A pump must pull a syringe's plunger back as well as push it, so that the nozzle stops dripping. This piece ties the plunger's button to the pump's pusher. One per machine, 60 a year.

Datum: the syringe's axis. The button is 23 across and 2 thick, and stands 0.2 proud of a recess in the pusher's face. In front of it the plunger's cross ribs measure up to 19.

Two M4 thumb screws come through the pusher from behind, parallel to the axis, 20 to either side and 6 below it. They pass about 6 out of its face and should draw the piece tight. The syringe is laid in and lifted out from above with the piece in place.

Suction and piston friction pull with 50 N at most. At the end of the stroke the next part stands 7.5 ahead of the button's front. The end of the pusher's rail carriage reaches out under the piece, 14.5 below the axis. Ink and alcohol get on it.

Loading from above calls for a fork that is open at the top. Its upper edge lies on the axis, and a round notch of 19.5 lets the ribs in with 0.25 on each side. The lower half of the button then has a rim of 1.75 behind the fork.

The weakest place is under the notch, where 4.25 of the 14 mm height remains. Taking 50 N in the middle of the 40 between the screws gives 500 N·mm. At 3.04 thick that is 76 MPa, well below what 304 stands.

The screws can load it harder. They pull about 11 outside the places where the button's rim bears, so 120 N on each brings the same section to about 205 MPa, where 304 begins to yield, and fingers can pull more than that. The ends then bend toward the pusher, by 0.2 at most, and keep part of the bend. So the screws are to be turned only until the button has no play: 25 N on each holds the 50.

That thickness also gives the M4 threads four turns, so no loose nuts are needed, and leaves about 4.5 to the next part.

The piece is 50 wide, with 5 outside each screw. It is laser cut, drilled and tapped in a jig, and tumbled. Stainless needs no coating against ink.

The model, in CadQuery:

```python
"""Syringe keeper."""

import cadquery as cq


def both(*sizes):
    """Each size to either side of the middle."""
    return sorted(side * size for size in sizes for side in (-1, 1))


CRADLE_W = 50
KEEPER_T, KEEPER_SCREW_Y = 3.04, both(20)
PLUNGER_KEEPER = (19.5, 14, -6)


def keeper_blank(notch, deep):
    """A fork that passes the plunger's ribs; its origin lies on the syringe's axis."""
    return (
        cq.Workplane("YZ")
        .moveTo(-CRADLE_W / 2, 0)
        .lineTo(-notch / 2, 0)
        .threePointArc((0, -notch / 2), (notch / 2, 0))
        .lineTo(CRADLE_W / 2, 0)
        .lineTo(CRADLE_W / 2, -deep)
        .lineTo(-CRADLE_W / 2, -deep)
        .close()
        .extrude(KEEPER_T)
        .edges("|X")
        .fillet(1.5)
    )


def keeper(notch, deep, screw_z):
    """Two thumb screws draw it against a flange of the syringe."""
    return (
        keeper_blank(notch, deep)
        .faces(">X")
        .workplane(origin=(0, 0, 0))
        .pushPoints([(y, screw_z) for y in KEEPER_SCREW_Y])
        .hole(4)  # M4
    )


result = keeper(*PLUNGER_KEEPER)
```
